At each front foot of a multirotor, a 35 mm leg tube stands on the flat top of a shoe, and this part braces that corner and anchors a wire stay for the water lance. Taking the corner in front of the leg as the datum, the leg leans back by 7.4° as it rises and the shoe's top runs 50 mm forward; leg and shoe are welded 6061. The stay's shackle, of 3.5 mm wire and 18.5 mm across inside, pulls with up to 440 N, which is 400 N forward, 115 N up and 135 N toward the aircraft's middle; the foot lands in mud and water, and 40 are needed a year.

A flat triangle does both jobs, so I cut it by laser from 4 mm 6061 and weld it along two edges. It runs 42 mm along the shoe, inside the 50 mm available, and 48 mm up the leg. Its rear edge leans back by 7.4° to lie against the tube. Both tips are left 6 mm wide instead of sharp. The inner corner is cut off by 6 mm along each edge, which leaves 36 mm on the shoe. A sharp one would land on the weld between leg and shoe, where a bead of about 3 mm would hold the plate off by as much.

The 8 mm eye sits low, 14.4 mm above the shoe, because part of the pull is sideways. That 135 N then bends the plate by only about 2 N m at its foot, roughly 20 MPa over the 36 mm that stand on the shoe.

The eye's middle is 11.8 mm from the sloping edge. This leaves almost 8 mm of metal, yet the shackle still reaches round the edge. The forward pull presses on 3.5 x 4 mm, about 29 MPa.

The model, in build123d:

```python
"""Front gusset, drawn lying flat: from the corner in front of the leg, x runs forward along the shoe, y up, and z through the plate."""

import math
from build123d import *

HUB_Z = 995
SKID_D = 31.75
LEG_X = 360
LEG_SPLAY = 9
GUSSET_T = 4
GUSSET_H = 48
GUSSET_L = 42
GUSSET_SNIP = 6  # off the inner corner, to clear the weld between leg and shoe
EYE = 8
TOP_X = 235
TOP_H = 30
TOP_Z = HUB_Z - TOP_H


def cos(degrees):
    return math.cos(math.radians(degrees))


def tan(degrees):
    return math.tan(math.radians(degrees))


LEG_W = (TOP_Z - SKID_D / 2) / cos(LEG_SPLAY)  # from the skid's axis to the top frame, in the plane of a pair of legs
LEG_RAKE = math.degrees(math.atan2(LEG_X - TOP_X, LEG_W))
lean = -LEG_RAKE

with BuildPart() as plate:
    with BuildSketch():
        top = GUSSET_H * tan(lean)
        Polygon((GUSSET_SNIP, 0), (GUSSET_L, 0), (GUSSET_L, 6), (top + 6, GUSSET_H), (top, GUSSET_H), (GUSSET_SNIP * tan(lean), GUSSET_SNIP), align=None)
        with Locations((GUSSET_L * 0.4, GUSSET_H * 0.3)):
            Circle(EYE / 2, mode=Mode.SUBTRACT)
    extrude(amount=GUSSET_T)

result = plate.part
```
